- Turns the wheel of an angle sensor with a climbing robot's leg, so that the controller can read the leg's angle.
- Datum: the hinge axis, on the inner face of the leg's arm. The arm is flat and 19.05 mm wide. Toward the leg's web, its inside bend starts 7.3 mm from the axis.
- Four button-head screws stand on this face at ±4.49 mm both ways. Their heads are 5.7 mm across and 1.65 mm high, and a key must still reach them when the sensor, whose wheel covers them, is taken out.
- The sensor's wheel is 18 mm across and lies on the axis, its face 3.2 mm from the arm. A slot 1.2 mm wide and 1.5 mm deep runs right across it.
- The leg can shift a few tenths of a millimetre along its axis.
- Load: only the sensor's own turning friction.
- Dry outdoor use; 200 a year.

The load is tiny and the shape has to fit round four screw heads, so I print it in PETG and glue it to the arm. At 200 a year a mould isn't worth its price.

The body is 2.6 mm thick, which buries the 1.65 mm heads and leaves 0.6 mm to the wheel. Holes of 6.1 mm clear the heads and let the key in. The back edge stops 7 mm from the axis, just short of the bend. The two rear holes would break through that edge, so they are open slots.

A blade 14 mm long and 1 mm thick runs between the two rows of holes. It stands 1.6 mm high and enters the wheel's slot by 1 mm, which leaves 0.5 mm below it for the leg's end play. The 0.2 mm of side play costs about 1.8 degrees of lost motion, which the program must allow for.

It prints with the glued face on the bed and the blade upward, without support.

CAD program (build123d, mm):

```python
"""Sensor cap. Is glued to the arm round the heads of the four screws; its blade turns the sensor's wheel.

The origin is on the hinge axis, on the face toward the wheel: the glued face lies at z = 2.6, the blade points to -z and the leg's web is toward -x.
"""

from build123d import *

BAR_W = 19.05
HUB_CIRCLE = 12.7  # four M3 screws
CAP_BACK = 7
CAP_T = 2.6
CAP_HOLE = 6.1
BLADE_L = 14
BLADE_T = 1
BLADE_H = 1.6
HUB_HOLES = [(a * HUB_CIRCLE / 8 ** 0.5, b * HUB_CIRCLE / 8 ** 0.5) for a in (1, -1) for b in (1, -1)]

with BuildPart() as cap:
    with Locations((-CAP_BACK, 0)):
        Box(CAP_BACK + BAR_W / 2, BAR_W, CAP_T, align=(Align.MIN, Align.CENTER, Align.MIN))
    fillet(cap.edges().filter_by(Axis.Z).group_by(Axis.X)[-1], 1.5)
    with BuildSketch():
        with Locations(*HUB_HOLES):
            Circle(CAP_HOLE / 2)
        with Locations(*HUB_HOLES[2:]):
            Rectangle(CAP_BACK, CAP_HOLE, align=(Align.MAX, Align.CENTER))
    extrude(amount=CAP_T, mode=Mode.SUBTRACT)
    with BuildSketch():
        SlotOverall(BLADE_L, BLADE_T, rotation=90)
    extrude(amount=-BLADE_H)

result = cap.part
```
